Our sensing tool hangs on three rods under the arm's wrist. You are designing the piece that joins the rods to the wrist.

Use the wrist's twist axis and the joint face as datum. Above is a flat adapter, 80 mm across, with a 20 mm spigot and a 6 mm diamond pin, which gives way toward the axis, both 5 mm long. The pin is 20 mm from the axis, at 0°. Four M6 screws come from below on a 40 mm circle, at 45° to the pin.

The rods are 11.1 mm thick, with M6 threads in their ends, and stand 61 mm from the axis at 0° and ±90°. The forearm swings close by, so nothing may stand above the joint face outside the adapter.

The wrist can apply 57 N m of bending. The tool must come back to the same place and direction when refitted. 200 a year.

Everything that this piece joins lies on two parallel faces, so a flat disc does the job. It is laser-cut from 9.53 mm 6061 plate; the holes that locate or carry load are then drilled and reamed, since a cut edge is too rough for a fit.

The worst bending line runs along the adapter's edge, 40 mm from the axis, where the disc is 115 mm wide. There 57 N m gives 57,000/(115 × 9.53²/6) = 33 MPa. The thickness also takes spigot and pin to their full 5 mm.

The rods' screws are countersunk from above, so their heads lie flush with the joint face. A 140 mm diameter leaves 2.3 mm of metal outside each countersink.

A reamed 20 mm hole centres the plate and a reamed 6 mm hole sets its direction, which makes refitting repeatable. The four M6 holes have clearance and only clamp. The side at 180° has no rod hole, as the rods leave it open.

CAD program (build123d, mm):

```python
"""Tool plate. z = 0 is its underside, and the joint face lies at z = 9.53; x points to 0°."""

import math
from collections import namedtuple
from build123d import *

X, Y, Z = Vector(1, 0, 0), Vector(0, 1, 0), Vector(0, 0, 1)
UP = (Align.CENTER, Align.CENTER, Align.MIN)
DOWN = (Align.CENTER, Align.CENTER, Align.MAX)
CLEAR = {3: 3.4, 4: 4.5, 5: 5.5, 6: 6.6, 8: 9, 10: 11, 12: 13.5, 16: 17.5}  # ISO 273, medium
LEAD_IN = 0.5  # chamfer at the mouth of every seat
Holes = namedtuple("Holes", "kind out at d depth")
Dowel = namedtuple("Dowel", "d length")


def on(origin, out):
    """The plane through origin that looks along out."""
    return Plane(origin, x_dir=Y if abs(out.X) > 0.9 else X, z_dir=out)


def bolt_circle(centre, out, pcd, count, start=0):
    angles = [math.radians(start + 360 * k / count) for k in range(count)]
    return [tuple(on(centre, out).from_local_coords((pcd / 2 * math.cos(a), pcd / 2 * math.sin(a)))) for a in angles]


ISO_PCD = 40
TOOL_PLATE_D = 140
TOOL_PLATE_T = 9.53
ADAPTER_SPIGOT, TOOL_DOWEL = 20, Dowel(6, 20)  # they centre and clock the tool plate
ROD_R = 61
RODS = [(0, -ROD_R), (ROD_R, 0), (0, ROD_R)]  # none at 180°
SINK_D = 13.4  # for ISO 10642 M6
TOOL_PLATE = {
    "flange holes": Holes("drill", -Z, bolt_circle((0, 0, 0), Z, ISO_PCD, 4, 45), CLEAR[6], TOOL_PLATE_T),
    "spigot hole": Holes("ream", Z, [(0, 0, TOOL_PLATE_T)], ADAPTER_SPIGOT, TOOL_PLATE_T),
    "dowel hole": Holes("ream", Z, [(ISO_PCD / 2, 0, TOOL_PLATE_T)], TOOL_DOWEL.d, TOOL_PLATE_T),
    "rod holes": Holes("sink", Z, [(x, y, TOOL_PLATE_T) for x, y in RODS], CLEAR[6], TOOL_PLATE_T)}


def machine(*tables):
    """Cuts the tables' holes, pockets and seats out of the part being built."""
    for table in tables:
        for holes in table.values():
            with Locations(*[Location(on(p, holes.out)) for p in holes.at]):
                r = holes.d / 2
                Cylinder(r, holes.depth, align=DOWN, mode=Mode.SUBTRACT)
                if holes.kind == "seat":
                    Cone(r, r + LEAD_IN, LEAD_IN, align=DOWN, mode=Mode.SUBTRACT)
                if holes.kind == "sink":
                    Cone(r, SINK_D / 2, SINK_D / 2 - r, align=DOWN, mode=Mode.SUBTRACT)


def disc(d, z0, z1, mode=Mode.ADD, at=Plane.XY):
    with Locations(Location(at.offset(min(z0, z1)))):
        Cylinder(d / 2, abs(z1 - z0), align=UP, mode=mode)


with BuildPart() as plate:
    disc(TOOL_PLATE_D, 0, TOOL_PLATE_T)
    machine(TOOL_PLATE)

result = plate.part
```
